For the drawers of a bedside cabinet we need 8,000 side walls a year, each carrying half of a 10 kg load on a bought ball slide screwed to its outer face. The slide has three screws at 192 mm spacing, the first 37 mm behind the front end of the side, all at half its height and each entering 10 mm. The front and back walls are 385.8 mm long, 15 mm thick and 120 mm high, yet the finished box must be 413.8 mm wide to within 0.8 mm or the slides bind; a 6 mm plywood floor lies 10 mm above the lower edge and enters 5 mm. Each end of the front and back walls has two holes, 20 mm deep, for 6 x 30 mm dowels, 32 mm above and below mid-height and 7.5 mm from the wall's outer face. There is 496 mm of depth for the box.

Box width is the hard part, because plywood varies in thickness. I use 15 mm plywood and rebate the inside at both ends to leave exactly 14 mm, cut from the router table up. The width is then 385.8 + 2 x 14 = 413.8 mm on any sheet.

The side is 458 mm long, which puts the last slide screw 37 mm from the rear end, matching the front. The piece is therefore the same from either end, and one pattern fits left and right. The slide's pilot holes are 11 mm deep and stay inside the wall.

Each rebate is 15.7 mm long, to accept a thick end wall, and has two 6 mm dowel holes that stop 3 mm short of the outer face. The floor groove is 6 mm deep and 6.7 high and runs straight through. Both top edges are eased to 1.5 mm for the hand.

CAD program (OpenSCAD, mm):

```openscad
// Drawer side. The origin is on the outer face, at the middle of the length and height; y runs inward, z up.

$fn = 96;
eps = 0.01;

EASE = 1.5;
BOARD_T = 15;  // drawer walls
PLY_T = 6;  // drawer floor
PLY_PLAY = 0.7;  // room for plywood that runs over its nominal thickness
BOX_H = 120;
FLOOR_UP = 10;
FLOOR_IN = 6;
SIDE_WEB = 14;  // left by the rebates in a side, so that the box's width is the same from any sheet
SET_BACK = 2;
FIRST_HOLE = 35;
SLIDE_XS = [-192, 0, 192];
DOWEL_D = 6;
DOWEL_IN = 12;
PILOT_D = 2.5;
PILOT_L = 11;
BOX_DOWELS = [-32, 32];
BOX_L = 2 * (SET_BACK + FIRST_HOLE - SLIDE_XS[0]);
END_X = (BOX_L - BOARD_T) / 2;
FLOOR_Z = FLOOR_UP - BOX_H / 2;
FLOOR_GROOVE = PLY_T + PLY_PLAY;
SIDE_REBATE = BOARD_T + PLY_PLAY;

module side() {
    rotate([90, 0, 90])
        linear_extrude(BOX_L, center = true)
            hull() {
                translate([0, -BOX_H / 2])
                    square([BOARD_T, BOX_H - EASE]);
                for (y = [EASE, BOARD_T - EASE])
                    translate([y, BOX_H / 2 - EASE])
                        circle(r = EASE);
            }
}

module groove() {
    translate([-BOX_L / 2 - eps, BOARD_T - FLOOR_IN, FLOOR_Z])
        cube([BOX_L + 2 * eps, FLOOR_IN + eps, FLOOR_GROOVE]);
}

module rebates() {
    for (m = [0, 1])
        mirror([m, 0, 0])
            translate([BOX_L / 2 - SIDE_REBATE, SIDE_WEB, -BOX_H / 2 - eps])
                cube([SIDE_REBATE + eps, BOARD_T - SIDE_WEB + eps, BOX_H + 2 * eps]);
}

module dowels() {
    for (x = [-END_X, END_X], z = BOX_DOWELS)
        translate([x, BOARD_T - DOWEL_IN, z])
            rotate([-90, 0, 0])
                cylinder(d = DOWEL_D, h = DOWEL_IN + eps);
}

module pilots() {
    for (x = SLIDE_XS)
        translate([x, -eps, 0])
            rotate([-90, 0, 0])
                cylinder(d = PILOT_D, h = PILOT_L + eps);
}

difference() {
    side();
    groove();
    rebates();
    dowels();
    pilots();
}
```
